Twelve live screw heads stand on top of a drone's distribution board, under a vented aluminium plate 5 mm above it, and a dropped screw or a loose washer could bridge them. We need an insulating guard for all twelve that goes on in one piece and comes off for service. The heads are 7 mm across and 2.15 mm high, on a circle of 28.9 mm radius about the drone's centre, in six pairs spaced 60 degrees apart; the screws of a pair are 18 mm apart. Battery straps 1.5 mm thick run along the underside of the plate, over eight of the heads. The board gets warm, and the air can be at 45 °C. 200 guards a year.

Covering the heads one by one leaves the rest of the board open to the air, so the guard is twelve small cups joined by a ring. Each cup is 10 mm across with a 7.8 mm pocket, 2.3 mm deep, which clears the head by 0.4 mm at the side and 0.15 mm above. Neighbouring pairs come within 12 mm of each other, so the cups still stand about 2 mm apart.

With a 0.7 mm roof the cups are 3 mm high and leave 2 mm under the aluminium plate, or 0.5 mm where a strap runs under it. The ring is 3 mm wide and 1 mm thick and lies level with the roofs, clear of the board.

That flat top goes down on the printer's bed, so the pockets open upward. Two hundred pieces don't repay a mould. ASA insulates and stands the warmth better than PLA. A peelable sealant holds the guard and lets it come off.

The part in build123d (millimetres):

```python
"""Terminal cover."""

import math
from functools import cache
from build123d import *

UP = (Align.CENTER, Align.CENTER, Align.MIN)
SIDES = (1, -1)


def sin(degrees):
    return math.sin(math.radians(degrees))


def cos(degrees):
    return math.cos(math.radians(degrees))


def turned(point, degrees):
    """A point of the plan, turned about the origin."""
    x, y = point
    return x * cos(degrees) - y * sin(degrees), x * sin(degrees) + y * cos(degrees)


ROTORS = [("left", 0, 1, 111), ("rear left", 60, -1, 61), ("rear right", 120, 1, 108),
          ("right", 180, -1, 56), ("front right", 240, 1, 118), ("front left", 300, -1, 58)]
BEARINGS = [bearing for _, bearing, _, _ in ROTORS]
COVER_CUP, COVER_POCKET, COVER_BAND = (10, 3), (7.8, 2.3), (3, 1)  # diameter or width, and height, of the cover over the terminal screws
ESC_AT = 44
ESC_SCREWS = [(x, 16 * i) for x in (-2, 13.5) for i in SIDES]
ESC_SUPPLY = [(-16.5, 9 * i) for i in SIDES]
ESC_HOLES, POWER_POSTS = ([turned((ESC_AT + x, y), a) for a in BEARINGS for x, y in points] for points in (ESC_SCREWS, ESC_SUPPLY))


@cache
def make_terminal_cover():
    """A cup over each terminal screw; a ring joins their tops."""
    (cup, height), (pocket, depth), (width, thick), radius = COVER_CUP, COVER_POCKET, COVER_BAND, math.hypot(*POWER_POSTS[0])
    with BuildPart() as cover:
        with BuildSketch(Plane.XY.offset(height)):
            Circle(radius + width / 2)
            Circle(radius - width / 2, mode=Mode.SUBTRACT)
        extrude(amount=-thick)
        with Locations(*POWER_POSTS):
            Cylinder(cup / 2, height, align=UP)
            Cylinder(pocket / 2, depth, align=UP, mode=Mode.SUBTRACT)
    return cover.part


result = make_terminal_cover()
```
